We need the visible top of a coffee press lid. It must match a polished metal frame, show which side of the lid the strainer is on, and carry a 100 N push from the centre out to the edge.

Datum: the glass rim, which the cap must not touch.
- Beneath is a polypropylene lid 100.2 mm across, with a raised outer rim. Its side is straight to 3.7 mm, then rounds inward at 2 mm radius to a slope of 15°. It grows 0.42 mm a side when hot.
- A plastic post in the middle, 11.6 mm across, ends 12.9 mm up once assembled.
- A guide sleeve of 7.8 mm passes through the centre. Its 13 mm collar presses on the cap 14 mm above the datum.
- The sleeve's key, 2 mm wide, reaches 5.2 mm from the axis, 105° clockwise from the strainer seen from above.

Overall width stays under 115 mm. Steam below, wet hands above. Make 100,000 a year.

Stainless 304 polishes to match the frame and needs no coating. At 0.5 mm it can be blanked, drawn, embossed, trimmed and pierced in volume.

A flat sheet this thin would sag under the push, so the cap is a shallow dome of about 190 mm radius. As a shell under a point load it gives 100 × 190 × 1.65 / (4 × 193,000 × 0.5²) = 0.16 mm, well short of the 0.6 mm down to the post. Its stress is still to be tested. A raised flat seat at 14 mm takes the collar.

The outside is 102 mm, so the inside leaves 0.4 mm a side round the plastic. The steel itself grows 0.06 mm a side in the same heat, which makes this just enough for the plastic's 0.42 mm. The rim runs straight down without a crimp and ends 0.3 mm above the glass. Trimming leaves a burr and square corners, which can cut wet fingers that lift or wash the lid, so an abrasive brush takes off the burr and rounds both corners by 0.1 mm before the cap is polished. An 8 mm hole passes the sleeve, with a 2.3 mm keyway that fixes the cap's angle. A triangle raised 0.4 mm points to the strainer.

The part in CadQuery (millimetres):

```python
"""Lid cap."""

from math import acos, asin, atan2, cos, degrees, radians, sin, sqrt, tan
import cadquery as cq

CAP_T = 0.5
LID_D = 102
CAP_EDGE, CAP_RIM, CAP_CORNER = 0.3, 3.6, 2.5  # the steel's edge stays clear of the glass
EDGE_R = 0.1  # the trimmed edge is deburred and rounded, so that it can't cut wet fingers
DOME_H, CAP_H, CAP_FLAT, CAP_FOOT, CAP_HOLE = 12.5, 14, 7.5, 13, 8  # a low dome with a raised seat for the bush
CORNER_X = LID_D / 2 - CAP_CORNER
DOME_R = (CORNER_X**2 + (DOME_H - CAP_RIM)**2 - CAP_CORNER**2) / (2 * (DOME_H - CAP_RIM - CAP_CORNER))
DOME_SLOPE = degrees(asin(CORNER_X / (DOME_R - CAP_CORNER)))
MARK_AT, MARK_R, MARK_CORNER, MARK_H, MARK_SLOPE = 38, 6, 1.2, 0.4, 35  # an embossed triangle points to the strainer
BUSH_TURN = 75
KEY_W = 2
KEY_R = 5.2
KEY_PLAY = 0.15


def ray(length, angle):
    return length * cos(radians(angle)), length * sin(radians(angle))


def on_arc(centre, radius, slope):
    """The point of an arc in (radius, height) where its normal leans by slope from the vertical."""
    x, z = ray(radius, 90 - slope)
    return centre[0] + x, centre[1] + z


def dome_form(inset):
    """The solid under the cap's profile, with the profile moved inward by inset."""
    centre = (0, DOME_H - DOME_R)
    foot_z = centre[1] + sqrt(DOME_R**2 - CAP_FOOT**2)
    seat_slope = degrees(atan2(CAP_H - foot_z, CAP_FOOT - CAP_FLAT))
    # the rounding at the seat's foot touches both the seat's slope and the dome
    line_dist = DOME_R * cos(radians(seat_slope) - asin(CAP_FOOT / DOME_R))
    foot_slope = seat_slope - degrees(acos((line_dist + CAP_CORNER) / (DOME_R + CAP_CORNER)))
    seat = (CAP_FLAT - CAP_CORNER * tan(radians(seat_slope / 2)), CAP_H - CAP_CORNER)
    foot = on_arc(centre, DOME_R + CAP_CORNER, foot_slope)
    corner = (CORNER_X, CAP_RIM)
    convex, concave, dome = CAP_CORNER - inset, CAP_CORNER + inset, DOME_R - inset
    return (
        cq.Workplane("XZ")
        .moveTo(0, CAP_EDGE)
        .lineTo(0, CAP_H - inset)
        .lineTo(*on_arc(seat, convex, 0))
        .threePointArc(on_arc(seat, convex, seat_slope / 2), on_arc(seat, convex, seat_slope))
        .lineTo(*on_arc(foot, -concave, seat_slope))
        .threePointArc(on_arc(foot, -concave, (seat_slope + foot_slope) / 2), on_arc(foot, -concave, foot_slope))
        .threePointArc(on_arc(centre, dome, (foot_slope + DOME_SLOPE) / 2), on_arc(centre, dome, DOME_SLOPE))
        .threePointArc(on_arc(corner, convex, (DOME_SLOPE + 90) / 2), (LID_D / 2 - inset, CAP_RIM))
        .lineTo(LID_D / 2 - inset, CAP_EDGE)
        .close()
        .revolve(360, (0, 0, 0), (0, 1, 0))
    )


def triangle(level, inset):
    """The tapered triangle, square to the dome."""
    height = sqrt(DOME_R**2 - MARK_AT**2)
    mark = cq.Plane(
        origin=(0, -MARK_AT, DOME_H - DOME_R + height), xDir=(1, 0, 0), normal=(0, -MARK_AT, height)
    )
    corners = [ray(MARK_R - 2 * inset, angle) for angle in (-90, 30, 150, -90)]
    outline = cq.Sketch().polygon(corners).vertices().fillet(MARK_CORNER - inset)
    return (
        cq.Workplane(mark)
        .workplane(offset=level - 0.2)
        .placeSketch(outline)
        .extrude(MARK_H + 0.2, taper=90 - MARK_SLOPE)
    )


# a raised seat, a dome, a corner and the rim
cap = dome_form(0).cut(dome_form(CAP_T))

# both corners of the trimmed edge
cap = cap.faces("<Z").edges().fillet(EDGE_R)

# the triangle: its top, then its hollow
cap = cap.union(triangle(0, 0)).cut(triangle(-CAP_T, CAP_T * tan(radians(MARK_SLOPE / 2))))

# the hole, with the notch for the bush's key
reach = KEY_R + KEY_PLAY
hole = cq.Workplane("XY").circle(CAP_HOLE / 2).extrude(2 * CAP_H)
keyway = (
    cq.Workplane("XY")
    .center(*ray(reach / 2, BUSH_TURN + 90))
    .slot2D(reach, KEY_W + 2 * KEY_PLAY, BUSH_TURN + 90)
    .extrude(2 * CAP_H)
)

result = cap.cut(hole.union(keyway))
```
